Each end of a drone's two landing skids needs a soft foot that grips the ground and closes the tube. The skid is a plain aluminium tube of 20 mm outside diameter; 163 mm in from its end begins a metal leg fitting that reaches 13 mm from the tube's axis and mustn't touch level ground. A hard landing puts about 300 N on each foot, and mud, stubble, sun and farm chemicals are normal. It should go on and off without fasteners or glue. Production takes 1,600 a year.

EPDM suits weather and water, and moulding gives a closed-ended sleeve in one piece. Its outside diameter is 28 mm, so the rubber reaches 14 mm from the axis and touches down before the 13 mm leg fitting.

The bore is 19.4 mm, 3% under the tube. That stretch holds the sleeve by friction over 129 mm of tube, without glue. At 133 mm overall it stops well short of the leg fitting.

A 4 mm end wall covers the tube's sawn edge and keeps mud out. The outer edge there has a 4 mm radius, so that it slides over stubble instead of catching. The end also has a shallow 8 mm dimple.

The part in build123d (millimetres):

```python
"""Skid sleeve. Closed at z = 0, and stretched over the skid's end."""

import math
from build123d import *

LEG_D = 20
SKID_SLEEVE_D = 28
SKID_SLEEVE_L = 133
SKID_SLEEVE_END = 4
SKID_DIMPLE = (8, 1.5)
RUBBER_STRETCH = 0.03  # rubber sleeves are made this much under the tubes that they grip
UP = (0, 0, 1)
ON_FLOOR = (Align.CENTER, Align.CENTER, Align.MIN)


def tan(degrees):
    return math.tan(math.radians(degrees))


def pin(point, way, d, length, mode=Mode.ADD):
    add(Solid.make_cylinder(d / 2, length, Plane(point, z_dir=way)), mode=mode)


def boss(x, y, z, d, height, draft, mode=Mode.ADD):
    """A round boss or cored hole that narrows from z, up or down."""
    add(Solid.make_cone(d / 2, d / 2 - abs(height) * tan(draft), abs(height), Plane((x, y, z), z_dir=(0, 0, height))), mode=mode)


with BuildPart() as sleeve:
    Cylinder(SKID_SLEEVE_D / 2, SKID_SLEEVE_L, align=ON_FLOOR)
    fillet(sleeve.edges().group_by(Axis.Z)[0], 4)
    boss(0, 0, 0, *SKID_DIMPLE, 30, Mode.SUBTRACT)
    pin((0, 0, SKID_SLEEVE_END), UP, LEG_D * (1 - RUBBER_STRETCH), SKID_SLEEVE_L, Mode.SUBTRACT)

result = sleeve.part
```
